Close in the left hip drive of a walking exoskeleton. Heights are along the joint axis, outward from the leg's inner face.

- Drive housing: 82 mm across. Two M3 threads point outward at height 47, at 205 and 335 degrees; 90 is straight up and 180 forward.
- Circuit board: top at 132 with screw heads to 133; radius 40, with a tab 31 mm wide reaching 50 mm above the axis.
- Cables rise through a hood under that tab. The hood ends at height 42.
- The thigh swings forward beneath the cover. Within 70 mm of the axis its outer face reaches height 41.
- The motor sheds heat inside; staff and clothing brush the outside.
- 40 a year.

At 40 a year a shape like this can't carry a mould, so it is printed in PA12 powder and painted.

The main bore is 82.4 mm, a slip fit over the housing, with 2.3 mm side walls and a 2 mm end. A hump 38 mm wide and 53 mm high encloses the board's tab and cables. The end stands at 146 mm, leaving about 11 mm of air over the board screws.

Two M3 screws go in from the side, through 3.4 mm holes. Six 10 × 3 mm slots through the end let warm air out.

Toward the front the cover keeps to its 87 mm round, which stays equally far from the thigh at every angle. A beak reaching 63 mm forward would make a finger trap. With the leg straight, a wedge stands open between such a beak's lower edge and the thigh's front edge, about 24 mm wide at 51 mm from the axis. Bending the hip 27 degrees shuts it there like scissors, and the thigh goes on under the beak with less than 9 mm between them. Nothing inside needs a beak's room.

One trap stays open. At the hip's stop, bent 105 degrees, the thigh's front edge ends about 12 mm from the hump's foot, too little for a finger. The hood under the hump has the same outline, so this cover can't cure it. Stopping the hip at 85 degrees would leave over 25 mm but costs 20 degrees of bend; the lead engineer must choose.

The model, in build123d:

```python
"""Left hip cover."""

import math
from collections import defaultdict, namedtuple
from build123d import *

PITCH = {3: 0.5, 4: 0.7, 5: 0.8, 6: 1, 8: 1.25, 10: 1.5, 12: 1.75, 16: 2}
CLEAR = {3: 3.4, 4: 4.5, 5: 5.5, 6: 6.6, 8: 9, 10: 11, 12: 13, 16: 17}
COVER_IN = 42
HIP_COVER_OUT = 146
COVER_D = 87
COVER_WALL = 2.3
HUMP_TOP = 53
HUMP_HALF = 19
HUMP_FOOT = (28, 30)
VENT_R, VENT_ANGLES = 34, (22, 34, 46, -34, -46, -58)
COVER_ANGLES, COVER_SCREW_Z = (205, 335), 47
LOW = (Align.CENTER, Align.CENTER, Align.MIN)
UP = (0, 0, 1)
Bore = namedtuple("Bore", "at along d depth fit sink", defaults=("", 0))  # fit: "blind", "pointed", "tap", "blind tap", "ream" or "blind ream"


def polar(r, angle):
    return r * math.cos(math.radians(angle)), r * math.sin(math.radians(angle))


def radial(r, angles, z, d, depth, fit=""):
    return [Bore((*polar(r, a), z), (*polar(-1, a), 0), d, depth, fit) for a in angles]


def drill(bores):
    """Cuts holes in the part that is being built. A blind thread has three pitches of core hole under it."""
    kinds = defaultdict(list)
    for b in bores:
        kinds[b[2:]].append(Plane(b.at, z_dir=b.along))
    for (d, depth, fit, sink), mouths in kinds.items():
        with Locations(*mouths):
            Cylinder(d / 2, depth, align=LOW, mode=Mode.SUBTRACT)
            if fit == "blind tap":
                Cylinder((d - PITCH[d]) / 2, depth + 3 * PITCH[d], align=LOW, mode=Mode.SUBTRACT)
            if fit in ("blind ream", "pointed"):
                core, deep = (d, depth) if fit == "pointed" else (d - 0.2, depth + 0.5)
                Cylinder(core / 2, deep, align=LOW, mode=Mode.SUBTRACT)
                with Locations((0, 0, deep)):
                    Cone(core / 2, 0, 0.3 * core, align=LOW, mode=Mode.SUBTRACT)
            if sink:
                Cone(sink / 2, d / 2, (sink - d) / 2, align=LOW, mode=Mode.SUBTRACT)


def shape(points, plane=Plane.XY, radius=0):
    """A polygon as a sketch; a third number rounds that corner."""
    with BuildSketch(plane) as sketch:
        with BuildLine():
            Polyline(*[p[:2] for p in points], close=True)
        make_face()
        for x, y, r in [(*p, radius)[:3] for p in points]:
            if r:
                fillet(sketch.vertices().sort_by_distance((x, y, 0))[0], r)
    return sketch.sketch


def both(half):
    """An outline from its +X half."""
    return [*half, *[(-x, *rest) for x, *rest in half[::-1]]]


def keyhole(d, inset=0.0, top=HUMP_TOP):
    """The outline of a drive: a circle, and the hump that takes the looms."""
    hump = both([(HUMP_FOOT[0] - inset, HUMP_FOOT[1] - 2 * inset), (HUMP_HALF - 0.7 * inset, top - inset, 5 - inset)])
    with BuildSketch() as sketch:
        Circle(d / 2)
        add(shape(hump))
    return sketch.sketch


COVER_HOLES = radial(COVER_D / 2, COVER_ANGLES, COVER_SCREW_Z, CLEAR[3], 4)

with BuildPart() as part:  # its front stays round: an edge over the thigh's path would shut on fingers when the hip bends
    extrude(Plane.XY.offset(COVER_IN) * keyhole(COVER_D), HIP_COVER_OUT - COVER_IN, dir=UP)
    chamfer(part.edges().group_by(Axis.Z)[-1], 1.2)
    extrude(Plane.XY.offset(COVER_IN) * keyhole(COVER_D - 2 * COVER_WALL, COVER_WALL), HIP_COVER_OUT - COVER_IN - 2, dir=UP, mode=Mode.SUBTRACT)
    drill(COVER_HOLES)
    with BuildSketch(Plane.XY.offset(HIP_COVER_OUT)):  # vents
        with Locations(*[Pos(*polar(VENT_R, a)) * Rot(0, 0, a) for a in VENT_ANGLES]):
            SlotOverall(10, 3)
    extrude(amount=-3, mode=Mode.SUBTRACT)

result = part.part
```
